- A rocker joins one drive wheel and one front castor of a delivery robot to its chassis.
- Datum: pivot axis; y rearwards, z up.
- Pivot: 12 mm shoulder screw with 20.2 mm between its head and the block. Two plain bushes, 14 mm outside, 8 long, with 1 mm flanges.
- Wheel shaft at y 80, z 26: 15 mm diameter with level flats 12 apart. A cap with two M5 screws, 42 apart, presses on the upper flat. Motor torque peaks at 25.5 N m.
- Castor bracket: flat seat at z 36, M5 screws at y 0 and −30.
- A cushion at y 116, free height to z 8, is to be squeezed 1 mm at rest.
- Swing: wheel 6.5 degrees up, where the arm meets a flat rubber stop at y 119, z 44; 3.8 down.
- 600 a year.

Everything lies in one plane, so the arm is a plate profile milled from 6061 bar in two set-ups, then tapped. The pivot sets the thickness: 20.2 less two flanges and 0.4 mm of end play leaves 17.8.

The shaft drops into an open notch 15.2 mm wide. The arm's top there is 0.3 mm below the upper flat, so the cap clamps the shaft and not the arm.

The weakest place is under that notch, where at least 15 mm of metal remains. The cap's screws bend it most, since the cap bears on the shaft alone: tightened to 5 N m, each pulls with about 5 kN, 21 mm from the shaft's middle, which gives at most 105,000/667 = 157 MPa. Even if it also took the whole 25.5 N m, that would add 25,500/667 = 38 MPa. The sum, 195 MPa, stays below the 240 MPa at which the bar, 6061-T6, yields.

The heel is flat at z 7, which gives the cushion its 1 mm of squeeze. The tail's top slopes 6.4 degrees, so it lies nearly flat on the rubber stop at full swing. Threads are 14 mm deep; the one above the pivot still leaves 15 mm to the bush's bore.

CAD program (build123d, mm):

```python
"""Swing arm, drawn flat about its pivot: x here is the brief's y, and y is its z.

Constants named _Z count from the floor, those named _Y or _YS from the wheel's axle.
"""

import math
from build123d import *

LEAD_IN = 0.4
POST_THREAD = 14
CHASSIS_Z = 96  # the castors' height
WHEEL_D = 140
AXLE_Z = WHEEL_D / 2
AXLE_FLATS = 12
ARM_T = 17.8
ARM_R = 12
ARM_L = 80
PIVOT_Z = 44  # low, so that braking lifts the tyre little
BUSH_D = 14
CLAMP_PITCH = 42
REACH_Z = 80
REACH_SCREW_YS = (-80, -110)
SWING = (-3.8, 6.5)  # to each stop: the castor, or the drive wheel, stands on a sill of 15
BUFFER_D, BUFFER_H = 16, 8
BUMP_Y = 39
BUMP_Z = CHASSIS_Z - BUFFER_H
CUSHION_H = 25
CUSHION_SET = 1
TOE_Z = 27
X, Y, Z = Vector(1, 0, 0), Vector(0, 1, 0), Vector(0, 0, 1)
CUT = Mode.SUBTRACT
FAR = 1200
ALL = (-FAR, FAR)


def about(half, middle=0):
    return middle - half, middle + half


def outline(corners, inset=0):
    """A face through corners (u, v, radius)."""
    with BuildSketch() as sketch:
        with BuildLine():
            Polyline([c[:2] for c in corners], close=True)
        make_face()
        for u, v, radius in corners:
            if radius:
                fillet(sketch.vertices().sort_by_distance((u, v, 0))[0], radius)
        if inset:
            offset(amount=-inset, kind=Kind.INTERSECTION)
    return sketch.face()


def prism(face, axis, span, mode=Mode.ADD, taper=0):
    """Extrudes a face drawn in (y, z), (x, z) or (x, y) along "x", "y" or "z"."""
    plane, way = {"x": (Plane.YZ, X), "y": (Plane.XZ, Y), "z": (Plane.XY, Z)}[axis]
    placed, way = Pos(way * span[0]) * (plane * face), way * math.copysign(1, span[1] - span[0])
    extrude(placed if placed.normal_at().dot(way) > 0 else -placed, abs(span[1] - span[0]), taper=taper, mode=mode)


def rod(d, span, at=((0, 0),), axis="z", mode=Mode.ADD):
    """Cylinders along an axis, at points in the other two coordinates."""
    mid = sum(span) / 2
    places = {"x": lambda u, v: Pos(mid, u, v) * Rot(0, 90, 0), "y": lambda u, v: Pos(u, mid, v) * Rot(90, 0, 0), "z": lambda u, v: Pos(u, v, mid)}
    with Locations(*[places[axis](u, v) for u, v in at]):
        Cylinder(d / 2, abs(span[1] - span[0]), mode=mode)


def holes(d, at=((0, 0),), span=ALL, axis="z"):
    rod(d, span, at, axis, CUT)


def along_x(at, pitch):
    return [(at[0] - pitch / 2, at[1]), (at[0] + pitch / 2, at[1])]


def on_arm(y, z, swing):
    """The point of the arm that lies at y, z when it has swung so far."""
    return tuple(Vector(y + ARM_L, z - PIVOT_Z).rotate(Axis.Z, -swing))[:2]


AXLE_BED = AXLE_Z - PIVOT_Z - AXLE_FLATS / 2
ARM_SEAT = AXLE_BED + AXLE_FLATS - 0.3  # the cap bears on the axle's flat, not on the arm
ARM_HEEL, ARM_TOP = TOE_Z + CUSHION_H - CUSHION_SET - PIVOT_Z, REACH_Z - PIVOT_Z
ARM_TAIL = on_arm(BUMP_Y + BUFFER_D / 2, BUMP_Z, SWING[1])
AXLE_NOTCH = [(ARM_L + 7.6, ARM_SEAT, 1), (ARM_L + 7.6, AXLE_BED, 3.3), (ARM_L - 7.6, AXLE_BED, 3.3), (ARM_L - 7.6, ARM_SEAT, 1)]
ARM_BODY = [(ARM_L - 34, ARM_SEAT, 20), (14, ARM_TOP, 20), (-46, ARM_TOP, 2), (-46, 22, 8), (-12, -ARM_R, ARM_R), (20, -ARM_R, 20), (ARM_L + 18, ARM_HEEL, 20),
            (ARM_TAIL[0], ARM_HEEL, 2), (*ARM_TAIL, 2), (ARM_L + 30, ARM_SEAT, 20)]
ARM_OUTLINE = ARM_BODY + AXLE_NOTCH

with BuildPart() as arm:
    prism(outline(ARM_OUTLINE), "z", about(ARM_T / 2))
    holes(BUSH_D)
    chamfer(arm.edges().filter_by(GeomType.CIRCLE).filter_by(lambda e: e.is_closed), LEAD_IN)
    holes(5, along_x((ARM_L, 0), CLAMP_PITCH), (ARM_SEAT - POST_THREAD, FAR), "y")
    holes(5, [(ARM_L + y, 0) for y in REACH_SCREW_YS], (ARM_TOP - POST_THREAD, FAR), "y")

result = arm.part
```
